On top of a pressure tube, 250 mm across, sits a long streamlined housing in two halves. You design the rear half. Distances run forward from the tube's aft end, heights from the tube's axis.

- It meets the front half at 330 mm. There the shared section is a round back of 39 mm radius, centred at height 120, blending into the tube. The front half is open at this joint and has its own flood notch and vent.
- It must not reach aft of the tube's end, where a lifting eye needs room.
- Two posts, 14 mm across, stand on the tube at 145 and 290 mm. Their tops are at height 152.3, with M4 threads.
- It carries a locator pinger, 26 across and 100 long, 120 g, centred at 218 mm and lying along the tube's crown. The pinger must come out without tools once the fairing is off.

Flow is 1.5 m/s; the inside floods and must drain and vent. Make 20 a year.

The shape is a free-form shell with a holder inside, wanted 20 times a year, so it is powder-printed in PA12 and painted.

From the full section it tapers aft to a low tip 18 mm from the tube's end. The wall is 3 mm. Its foot follows the tube with 0.3 mm play and ends in a blunt 1 mm edge, since a feathered one would chip.

Over each post a pad fills the gap under the crown. That makes 6.7 mm of nylon, enough to sink an M4 head and still clamp.

The pinger snaps into two C-shaped clips that hang from the crown, 44 mm apart, 10 wide and 2.5 thick. Their mouths are 24.6 mm for a 26 mm body, so each jaw gives 0.7 mm. Two ribs cradle its ends and stop it sliding.

The ribs reach down to the tube and part the shell into three rooms. An 8 mm notch to starboard floods and drains the aft room, one to port the middle room, and a 3 mm hole in the top of each lets the air out. The foremost room is open to the front half, and floods, drains and vents through it.

The part in CadQuery (millimetres):

```python
"""Aft fairing. x runs forward, with the tube's aft end at x = 600; y runs to port, and z up from the tube's axis."""

import math
import cadquery as cq

HULL_R = 125
TUBE_X = 600
TUBE_L = 700
PLAY = 0.3  # round printed pieces
SEAM = 0.5
VENT_D = 8
AIR_D = 3
FAIRING_Z, FAIRING_R, FAIRING_WALL = 120, 39, 3
FAIRING_BLEND, FAIRING_EDGE = 0.25, 1  # the blend into the hull, as a share of the radius; it ends in a blunt edge
FAIRING_NOTCH_X = 655
FAIRING_TAIL = [(618, 7), (640, 14), (670, 26), (700, 35.5), (745, FAIRING_R)]  # x, radius
FAIRING_JOINT_X = 930  # two halves
POST_XS = (745, 890)
POST_D = 14
POST_H = 28
SPOT_Z = HULL_R - 0.7
LOCATOR_X, LOCATOR_D, LOCATOR_L = 818, 26, 100
LOCATOR_CLIP_PITCH, LOCATOR_CLIP_W, LOCATOR_CLIP_T, LOCATOR_BARB = 44, 10, 2.5, 0.7
CLEAR = {2.5: 2.9, 3: 3.4, 4: 4.5, 5: 5.5, 6: 6.6}
SUNK_HEAD, SUNK = 2.24, 0.2  # a countersunk head in diameters, and how far it lies under the skin

JOINT = FAIRING_JOINT_X - SEAM / 2


def about(size, middle=0):
    return middle - size / 2, middle + size / 2


def sunk_d(d):
    return SUNK_HEAD * d + 2 * SUNK


def fairing_crown(line, inset=0):
    """The fairing's top line over x, from its tip to its full height."""
    points = [(x, FAIRING_Z + r - inset) for x, r in line]
    return cq.Workplane("XZ").spline(points, tangents=[(1, 0.35), (1, 0)])


def fairing_section(x, top):
    """A round back that blends into the hull on both sides."""
    r, hull = top - FAIRING_Z, HULL_R + PLAY + FAIRING_EDGE
    blend, axis = FAIRING_BLEND * r, cq.Vector(0, FAIRING_Z)
    height = ((hull + blend) ** 2 - (r + blend) ** 2 + FAIRING_Z ** 2) / (2 * FAIRING_Z)
    centre = cq.Vector(math.sqrt((hull + blend) ** 2 - height ** 2), height)
    flank, foot = axis + (centre - axis).normalized() * r, centre.normalized() * hull
    middle = centre + ((flank - centre) + (foot - centre)).normalized() * blend
    return (
        cq.Workplane("YZ", origin=(x, 0, 0))
        .moveTo(flank.x, flank.y)
        .threePointArc((middle.x, middle.y), (foot.x, foot.y))
        .lineTo(0, HULL_R / 2)
        .lineTo(-foot.x, foot.y)
        .threePointArc((-middle.x, middle.y), (-flank.x, flank.y))
        .threePointArc((0, top), (flank.x, flank.y))
        .close()
    )


def fairing_body(line):
    crown = fairing_crown(line).val()
    sections = [fairing_section(place.x, place.z) for place in crown.positions([k / 8 for k in range(9)])]
    tail = cq.Solid.makeLoft([section.val() for section in sections])
    return cq.Workplane(obj=tail).union(sections[-1].extrude(JOINT - line[-1][0]))


def fairing_hollow(line):
    return (
        fairing_crown(line, FAIRING_WALL)
        .lineTo(JOINT, FAIRING_Z + line[-1][1] - FAIRING_WALL)
        .lineTo(JOINT, FAIRING_Z)
        .lineTo(line[0][0], FAIRING_Z)
        .close()
        .revolve(360, (0, FAIRING_Z), (1, FAIRING_Z))
    )


def fairing(line, post_xs):
    """One half of the top fairing, shaped to the tube, with a pad over each of its posts."""
    posts = [(x, 0) for x in post_xs]
    pads = cq.Workplane("XY", origin=(0, 0, SPOT_Z + POST_H)).pushPoints(posts).circle(POST_D / 2 + 2).extrude(10)
    ribs = (
        cq.Workplane("XY")
        .pushPoints([(x, 0) for x in about(LOCATOR_L - 6, LOCATOR_X)])
        .box(14, 3 * FAIRING_R, 2 * HULL_R, centered=(True, True, False))
    )
    room = fairing_hollow(line).cut(pads).cut(ribs)
    hull = cq.Workplane("YZ", origin=(TUBE_X, 0, 0)).circle(HULL_R + PLAY).extrude(TUBE_L)
    notch = (  # flood notch to port
        cq.Workplane("XZ", origin=(sum(post_xs) / 2, 0, FAIRING_Z)).circle(VENT_D / 2).extrude(-2 * FAIRING_R)
    )
    return (
        fairing_body(line)
        .cut(room)
        .cut(hull)
        .copyWorkplane(cq.Workplane("XY", origin=(0, 0, FAIRING_Z + FAIRING_R)))
        .pushPoints(posts)
        .cskHole(CLEAR[4], sunk_d(4), 90, depth=10)
        .cut(notch)
    )


def locator_clip():
    """A C that hangs from the fairing's crown and snaps over the locator"""
    bore, mouth = LOCATOR_D / 2 + 0.1, LOCATOR_D / 2 - LOCATOR_BARB
    lip = math.sqrt(bore ** 2 - mouth ** 2)
    stem = FAIRING_Z + FAIRING_R - FAIRING_WALL / 2 - HULL_R - LOCATOR_D / 2
    half = LOCATOR_CLIP_W / 2
    opening = [
        (mouth, -lip),
        (-mouth, -lip),
        (-mouth - 0.5, -lip - 1.5),
        (-LOCATOR_D, -lip - 1.5),
        (-LOCATOR_D, -lip - 1.5 - LOCATOR_D),
        (LOCATOR_D, -lip - 1.5 - LOCATOR_D),
        (LOCATOR_D, -lip - 1.5),
        (mouth + 0.5, -lip - 1.5),
    ]
    return (
        cq.Workplane("YZ")
        .circle(bore + LOCATOR_CLIP_T)
        .extrude(half, both=True)
        .union(cq.Workplane("YZ").center(0, stem / 2).rect(6, stem).extrude(half, both=True))
        .cut(cq.Workplane("YZ").circle(bore).extrude(half, both=True))
        .cut(cq.Workplane("YZ").polyline(opening).close().extrude(half, both=True))
    )


clip = locator_clip()
shell = fairing(FAIRING_TAIL, POST_XS)

# two ribs cradle the locator's ends
cradle = (
    cq.Workplane("YZ", origin=(LOCATOR_X, 0, HULL_R))
    .slot2D(2 * LOCATOR_D + 2 * PLAY, LOCATOR_D + 2 * PLAY, 90)
    .extrude(LOCATOR_L / 2 + SEAM, both=True)
)
shell = shell.cut(cradle)

for x in about(LOCATOR_CLIP_PITCH, LOCATOR_X):
    shell = shell.union(clip.translate((x, 0, HULL_R + LOCATOR_D / 2)))

air_holes = (
    cq.Workplane("XY")
    .pushPoints([(LOCATOR_X - LOCATOR_L / 2 - 9, 0), (LOCATOR_X, 0)])
    .circle(AIR_D / 2)
    .extrude(2 * HULL_R)
)
shell = shell.cut(air_holes)

# flood notch to starboard
notch = cq.Workplane("XZ", origin=(FAIRING_NOTCH_X, 0, HULL_R)).circle(VENT_D / 2).extrude(FAIRING_R)
shell = shell.cut(notch)

result = shell
```
